At the knee of a breaker's toggle, three links meet and two springs pull. One pin serves them all. Sizes are from the mid-plane.

The lower link is 2.5 mm thick, lies on the mid-plane and has a 3.95 mm hole. The pin must stay fast in it. An upper link on each side, from 1.4 to 2.9 mm out, has a 4.15 mm hole and turns on the pin.

A spring hook of 1.7 mm wire pulls on the pin 10 mm out on each side, with up to 120 N as the toggle snaps over. The hooks swing about the pin at every operation and must not wander along it.

The pin moves between the handle's legs, which are 33 mm apart. Nobody can reach it for service once the breaker is closed. Plan for 60,000 a year.

The pin is a plain 4 mm shank, 28 mm long, which leaves 2.5 mm to the handle's leg at each end. It is cut and chamfered in a header, and the grooves are rolled in, so nothing is machined.

- **Middle:** a rolled knurl grips the lower link's 3.95 mm hole, while the upper links turn on the shank with 0.15 mm of play.
- **Grooves:** 10 mm out on each side, 1.9 mm wide for the 1.7 mm wire and 3.2 mm across at the bottom. Their 0.4 mm shoulders keep the hooks in place, with 3 mm of pin outside each groove.

The pin bends most near the links. If the lower link alone held it, the lever from its face to the hook would be 8.75 mm: 120 × 8.75 / 6.3 mm³ = 167 MPa. Boron steel hardened to 36 HRC carries that with a wide margin and resists wear under the hooks and links. Zinc protects it from rust.

The part in CadQuery (millimetres):

```python
"""Knee pin. The springs hook into its grooves; the knurl that grips the lower link is not drawn."""

import cadquery as cq

PIN_D = 4
KNEE_PIN_L, SPRING_X, GROOVE_D, GROOVE_W = 28, 10, 3.2, 1.9


def ring(outer, bore, h):
    return cq.Workplane("XY").circle(outer / 2).circle(bore / 2).extrude(h)


pin = cq.Workplane("XY").cylinder(KNEE_PIN_L, PIN_D / 2).faces("|Z").edges().chamfer(0.4)
for s in (-1, 1):
    groove = ring(2 * PIN_D, GROOVE_D, GROOVE_W)
    pin = pin.cut(groove.translate((0, 0, s * SPRING_X - GROOVE_W / 2)))

result = pin
```
